- Body of a tilting garden projector. Origin on the tilt axis; x up, y along that axis, z forward. All mm.
- Yoke arms clamp flats at y = ±31.8; M5 screws reach 7.1 in.
- Bezel, 95 across, seats at z = 106.5; four ST2.9 screws on radius 42. Glass 77 × 3 lies on a 4 mm sponge, squeezed to 2.8.
- Lamp rests at z = 64.6; ST2.9 screws at x = −12.5 and 11.5, y = ±20, reach 8.2 deeper. Its skirt, 64.4 across from z = 26 to 66, sheds 3.5 W into the wall.
- Slide hatch underneath: cover 34 × 39.5 seats at x = −38, centred on z = 84.5; M2 screws 13.5 fore and aft, y = ±16.
- Rear wall z = −8: cord seal at x = 17, flange 12 × 9 × 4 squeezed to 3.2; clamp screws at y = ±11.
- 200 N down, 100 N sideways.
- IP64, sun, frost.
- 100,000 a year.

So many seats in one sealed body call for a moulding, and ASA stands the sun. The wall is 2.3 mm. The mould parts through the tilt axis, so the hatch opens along the pull. The bore, the hollows in the rear wall and the two pivot holes need sliding cores.

The bore widens forward, which gives the long core its draft and lets the lamp's skirt drop in. The gap to the skirt grows from about 0.27 to 1.1 mm, close enough to pass the heat.

Four pillars, 7.6 mm at the top, carry the lamp. They are hollow from behind, so they do not sink. Their feet just touch the wall, and webs fill the narrow slits that would leave knife edges on the core.

The yoke's screws run in brass inserts, heat-set in blind 6.4 mm holes 10 deep, because tilt is reset often. The bezel and cord screws also end in blind holes, so no screw opens a path for water. A 1.5 mm fence centres the glass, and the cord seal's seat is 3.2 mm deep to fix its squeeze.

CAD program (FreeCAD, mm):

```python
"""Barrel."""

import math
import FreeCAD as App
import Part
from FreeCAD import Vector

YOKE_HALF = 31.8
INSERTS = {2: (3.6, 3.2, 4, 5), 5: (7.1, 6.4, 8, 10)}
INSERT_HOLE = INSERTS[5][1]
INSERT_HOLE_L = INSERTS[5][3]
WALL, DRAFT = 2.3, 1
REAR_Z, SHOULDER_Z, FLANGE_Z, FLANGE_T = -8, 21, 106.5, 3
REAR_R, STEP_R, SHOULDER_R, BARREL_R, BEZEL_R = 30.3, 32.3, 34.7, 36.7, 47.5
FLOOR_Z = REAR_Z + WALL
PAD_D, PIVOT_BOSS = 12, 14
BEZEL_H = 8.5
BEZEL_SCREW_R = 42
BEZEL_BOSS_D = 6.2
GLASS_D = 77
GLASS_T = 3
SPONGE_FITTED = 2.8
CLAMP_H, BEZEL_ROOM = SPONGE_FITTED + GLASS_T, BEZEL_H - WALL
HATCH_Z = 84.5
HATCH_SEAT = 38
HATCH_L = 34
HATCH_W = 39.5
HATCH_SCREWS = [(x, y) for x in (-13.5, 13.5) for y in (-16, 16)]
HATCH_RIM = 3.6
ENTRY_X = 17
SEAL_FITTED = 3.2
SEAL_FLANGE, SEAL_SHANK, SEAL_ROOM = (12, 9), (7.6, 4.6), 1.6
CORD_SCREWS = [(ENTRY_X, -11), (ENTRY_X, 11)]
CORD_BOSS_D = 6.2
CORD_BOSS_L = 10.5
SCREW_PILOT = 2.3
POSTS = [(x, y) for x in (-12.5, 11.5) for y in (-20, 20)]  # off centre, so that no plate fits the wrong way round
PILLAR_D, PILLAR_CORE_D, PILLAR_PILOT_L = 7.6, 4.6, 9.5
WEBS, WEB_DRAFT = [(8.2, 20)] * 2 + [(7, 14)] * 2, 6  # width and height of the web at each pillar's foot
SINK_T = 1.52
PAD_T = 0.5
BOARD_T = 1
CONDENSER_GAP = 6.4
CONDENSER_T = 1.6
MASK_GAP = 5.3
PLATE_T = 2
SLIDE_T = 3.2
SLIDE_Z = HATCH_Z - SLIDE_T / 2
MASK_Z = SLIDE_Z - PLATE_T
CONDENSER_Z = MASK_Z - MASK_GAP - CONDENSER_T
BOARD_Z = CONDENSER_Z - CONDENSER_GAP - BOARD_T
SINK_Z = BOARD_Z - PAD_T - SINK_T
# x runs along the barrel's y, y along its z, and z into the barrel
HATCH = App.Placement(Vector(-HATCH_SEAT, 0, HATCH_Z), App.Rotation(Vector(1, 1, 1), 120))
BEZEL_SCREWS = [(BEZEL_SCREW_R, 0), (0, BEZEL_SCREW_R), (-BEZEL_SCREW_R, 0), (0, -BEZEL_SCREW_R)]
SLOPE = math.tan(math.radians(DRAFT))


def mirrored(shape):
    """The same shape on the other side of the barrel."""
    return shape.mirror(Vector(0, 0, 0), Vector(0, 1, 0))


def turned(corners):
    """The solid of revolution of a section, whose corners are given as r, z and rounding radius."""
    points = [Vector(r, 0, z) for r, z, _ in corners]
    trims, edges = [], []
    for i, (point, corner) in enumerate(zip(points, corners)):
        radius = corner[2]
        back_way = (points[i - 1] - point).normalize()
        next_way = (points[(i + 1) % len(points)] - point).normalize()
        half = back_way.getAngle(next_way) / 2
        start = point + back_way * (radius / math.tan(half))
        end = point + next_way * (radius / math.tan(half))
        middle = point + (back_way + next_way).normalize() * (radius / math.sin(half) - radius)
        trims.append((start, middle, end, radius))
    for (start, middle, end, radius), after in zip(trims, trims[1:] + trims[:1]):
        if radius:
            edges.append(Part.Arc(start, middle, end).toShape())
        edges.append(Part.makeLine(end, after[0]))
    return Part.Face(Part.Wire(edges)).revolve(Vector(0, 0, 0), Vector(0, 0, 1), 360)


def cones(points, z, bottom_r, top_r, height):
    """Upright cones that stand at these points."""
    return [Part.makeCone(bottom_r, top_r, height, Vector(x, y, z)) for x, y in points]


def drafted(place, corners, height, draft):
    """A prism that narrows by the draft.

    Each corner is an arc: x and y of its centre, its radius, and the directions
    that the outline faces where the arc starts and ends.
    """
    inset = height * math.tan(math.radians(draft))

    def spot(corner, angle, top):
        radius = corner[2] - top * inset
        angle = math.radians(angle)
        return Vector(corner[0] + radius * math.cos(angle), corner[1] + radius * math.sin(angle), top * height)

    faces, ends = [], ([], [])
    for corner, after in zip(corners, corners[1:] + corners[:1]):
        x, y, radius, start, end = corner
        first = min(start, end)
        slant = Part.makeLine(spot(corner, first, 0), spot(corner, first, 1))
        faces.append(slant.revolve(Vector(x, y, 0), Vector(0, 0, 1), abs(end - start)))
        for top in (0, 1):
            if abs(radius - top * inset) > 1e-6:
                arc = Part.Arc(*[spot(corner, angle, top) for angle in (start, (start + end) / 2, end)])
                ends[top].append(arc.toShape())
        a, b = spot(corner, end, 0), spot(after, after[3], 0)
        c, d = spot(after, after[3], 1), spot(corner, end, 1)
        if (b - a).Length > 1e-6:
            faces.append(Part.Face(Part.makePolygon([a, b, c, d, a])))
            ends[0].append(Part.makeLine(a, b))
            ends[1].append(Part.makeLine(d, c))
    faces += [Part.Face(Part.Wire(edges)) for edges in ends]
    solid = Part.Solid(Part.Shell(faces))
    solid.Placement = place
    return solid


def rectangle(x, y, width, length, radius):
    """The corners of a rounded rectangle about this centre."""
    w, h = width / 2 - radius, length / 2 - radius
    return [
        (x + w, y + h, radius, 0, 90),
        (x - w, y + h, radius, 90, 180),
        (x - w, y - h, radius, 180, 270),
        (x + w, y - h, radius, 270, 360),
    ]


def oblong(z, size, more, height):
    """A rounded, drafted prism that follows the twin lead."""
    reach, radius = (size[0] - size[1]) / 2, (size[1] + more) / 2
    place = App.Placement(Vector(ENTRY_X, 0, z), App.Rotation())
    return drafted(place, [(0, reach, radius, 0, 180), (0, -reach, radius, 180, 360)], height, DRAFT)


def screw_corners(radius, depth):
    """The hatch's four corners, from this radius round each screw outward."""
    return [
        drafted(
            HATCH,
            rectangle(y + math.copysign(3, y), x + math.copysign(3, x), 2 * radius + 6, 2 * radius + 6, radius),
            depth,
            -DRAFT,
        )
        for x, y in HATCH_SCREWS
    ]


def hatch_opening(inset, depth):
    """The room within the hatch's edge, set in, which passes inside the screws."""
    opening = drafted(HATCH, rectangle(0, 0, HATCH_W - 2 * inset, HATCH_L - 2 * inset, 1), depth, DRAFT)
    return opening.cut(screw_corners(inset + 1, depth))


def barrel_room():
    """The room inside the barrel, less the webs that join the pillars' feet fully to the wall."""
    room = turned([
        (0, FLOOR_Z, 0), (REAR_R - WALL, FLOOR_Z, 1),
        (STEP_R - WALL, SHOULDER_Z + WALL, 1), (SHOULDER_R - WALL, SHOULDER_Z + WALL, 1),
        (BARREL_R - WALL, FLANGE_Z, 0), (0, FLANGE_Z, 0),
    ])
    for (x, y), (width, height) in zip(POSTS, WEBS):
        top = width / 2 - height * math.tan(math.radians(WEB_DRAFT))
        foot = Vector(x, y, FLOOR_Z)
        across, outward = Vector(-y, x, 0).normalize(), Vector(x, y, 0).normalize()
        section = [(-width / 2, 0), (width / 2, 0), (top, height), (-top, height), (-width / 2, 0)]
        web = Part.Face(Part.makePolygon([foot + across * a + Vector(0, 0, h) for a, h in section]))
        room = room.cut(web.extrude(outward * PILLAR_D))
    return room


back = FLANGE_Z - FLANGE_T
barrel = turned([
    (0, REAR_Z, 0), (REAR_R, REAR_Z, 2), (STEP_R, SHOULDER_Z - 0.5, 0), (SHOULDER_R, SHOULDER_Z, 2),
    (BARREL_R, back - 0.4, 0.5), (BEZEL_R, back, 1), (BEZEL_R, FLANGE_Z, 0.5), (0, FLANGE_Z, 0),
])

# the parting line down each side
parting = Part.Face(Part.makePolygon([
    Vector(-0.25, -SHOULDER_R - 0.2, SHOULDER_Z + 3),
    Vector(-0.25, SHOULDER_R + 0.2, SHOULDER_Z + 3),
    Vector(-0.25, BARREL_R + 0.15, back),
    Vector(-0.25, -BARREL_R - 0.15, back),
    Vector(-0.25, -SHOULDER_R - 0.2, SHOULDER_Z + 3),
]))
barrel = barrel.fuse(parting.extrude(Vector(0.5, 0, 0)))
barrel = barrel.fuse(
    Part.makeBox(0.5, 2 * BEZEL_R + 0.2, FLANGE_T - 1.5, Vector(-0.25, -BEZEL_R - 0.1, back + 1))
)

# the hatch's collar
barrel = barrel.fuse(drafted(HATCH, rectangle(0, 0, HATCH_W, HATCH_L, 2), 10, -DRAFT))

# its short sides, which run along the barrel, blend into it
blend_l = HATCH_L / 2 - 2.2
start = Vector(4 - HATCH_SEAT, HATCH_W / 2, HATCH_Z - blend_l)
end = Vector(11 - HATCH_SEAT, HATCH_W / 2 + 3.5, HATCH_Z - blend_l)
corner = Vector(11 - HATCH_SEAT, HATCH_W / 2 - 1, HATCH_Z - blend_l)
chord = end - start
sag = 10 - math.sqrt(10 ** 2 - (chord.Length / 2) ** 2)
middle = (start + end) * 0.5 + Vector(chord.y, -chord.x, 0).normalize() * sag
blend = Part.Face(Part.Wire([
    Part.Arc(start, middle, end).toShape(),
    Part.makeLine(end, corner),
    Part.makeLine(corner, start),
])).extrude(Vector(0, 0, 2 * blend_l))
barrel = barrel.fuse(blend).fuse(mirrored(blend))

# flat pads for the yoke
barrel = barrel.fuse(Part.makeCylinder(PAD_D / 2, 2 * YOKE_HALF, Vector(0, -YOKE_HALF, 0), Vector(0, 1, 0)))

barrel = barrel.cut(barrel_room())

# the hatch's opening and its screws
barrel = barrel.cut(hatch_opening(HATCH_RIM, 11))
barrel = barrel.cut([
    Part.makeCylinder(INSERTS[2][1] / 2, INSERTS[2][3], Vector(-HATCH_SEAT, y, HATCH_Z + x), Vector(1, 0, 0))
    for x, y in HATCH_SCREWS
])

# the glass's fence and the bezel's bosses
fence_r, fence_h = GLASS_D / 2 + 0.6, CLAMP_H - 0.5
barrel = barrel.fuse(turned([
    (fence_r, FLANGE_Z, 0), (fence_r + 1.5, FLANGE_Z, 0),
    (fence_r + 1.5 - fence_h * SLOPE, FLANGE_Z + fence_h, 0), (fence_r + fence_h * SLOPE, FLANGE_Z + fence_h, 0),
]))
barrel = barrel.fuse(cones(BEZEL_SCREWS, FLANGE_Z, BEZEL_BOSS_D / 2, BEZEL_BOSS_D / 2 - 0.1, BEZEL_ROOM))
bezel_hole_l = BEZEL_ROOM + FLANGE_T - 1.2
barrel = barrel.cut([
    Part.makeCylinder(SCREW_PILOT / 2, bezel_hole_l, Vector(x, y, FLANGE_Z + BEZEL_ROOM - bezel_hole_l))
    for x, y in BEZEL_SCREWS
])

# bosses for the pivots' inserts, tied to the pillars
half = PIVOT_BOSS / 2
meet = math.degrees(math.asin(0.8))  # where the tie leaves the boss's rounded corner
outline = [
    (half - 1, -3.8, 1, -90, -meet),
    (half - 0.4, -4.6, 0, -meet, -90),
    (half + PILLAR_D / 2 - 1, -3.6, 1, -90, 90),  # the tie's end, within the pillar
    (half, -2.6, 0, 90, 0),
    (half - 1, 3.8, 1, 0, 90),
]
outline += [(-x, y, radius, 180 - b, 180 - a) for x, y, radius, a, b in reversed(outline)]
boss = drafted(
    App.Placement(Vector(0, YOKE_HALF - 7.2, FLOOR_Z), App.Rotation()), outline, PIVOT_BOSS / 2 - FLOOR_Z, DRAFT
)
barrel = barrel.fuse(boss).fuse(boss.rotated(Vector(0, 0, 0), Vector(0, 0, 1), 180))

# cored out from behind
core_w = PIVOT_BOSS - 2 * WALL
core = Part.makeBox(core_w, 4.6, WALL, Vector(-core_w / 2, YOKE_HALF - 7.8 - 2.3, REAR_Z))
core = core.makeFillet(1, [e for e in core.Edges if abs(e.Vertexes[0].Z - e.Vertexes[1].Z) > 0.1])
barrel = barrel.cut(core).cut(mirrored(core))

pivot_hole = Part.makeCylinder(
    INSERT_HOLE / 2, INSERT_HOLE_L, Vector(0, YOKE_HALF - INSERT_HOLE_L, 0), Vector(0, 1, 0)
)
barrel = barrel.cut(pivot_hole).cut(mirrored(pivot_hole))

# pillars for the projection unit, cored out from behind
pillar_l = SINK_Z - FLOOR_Z
core_l = SINK_Z - PILLAR_PILOT_L - WALL - REAR_Z  # ends under the screw's pilot hole
barrel = barrel.fuse(cones(POSTS, FLOOR_Z, PILLAR_D / 2 + pillar_l * SLOPE, PILLAR_D / 2, pillar_l))
barrel = barrel.cut(cones(POSTS, REAR_Z, PILLAR_CORE_D / 2 + core_l * SLOPE, PILLAR_CORE_D / 2, core_l))
barrel = barrel.cut(
    cones(POSTS, SINK_Z - PILLAR_PILOT_L, SCREW_PILOT / 2 - 0.07, SCREW_PILOT / 2 + 0.03, PILLAR_PILOT_L)
)

# seat for the cord seal, and blind bosses for its clamp
barrel = barrel.fuse(oblong(FLOOR_Z, SEAL_FLANGE, SEAL_ROOM + 2 * WALL, SEAL_FITTED))
barrel = barrel.fuse(cones(CORD_SCREWS, REAR_Z, CORD_BOSS_D / 2 + 0.2, CORD_BOSS_D / 2, CORD_BOSS_L))
barrel = barrel.cut([
    Part.makeCylinder(SCREW_PILOT / 2, CORD_BOSS_L - 2, Vector(x, y, REAR_Z)) for x, y in CORD_SCREWS
])
for size, more, depth in ((SEAL_FLANGE, SEAL_ROOM, SEAL_FITTED), (SEAL_SHANK, 0.6, SEAL_FITTED + WALL)):
    barrel = barrel.cut(oblong(REAR_Z, size, more, depth))

result = barrel.removeSplitter()
Part.show(result)
```
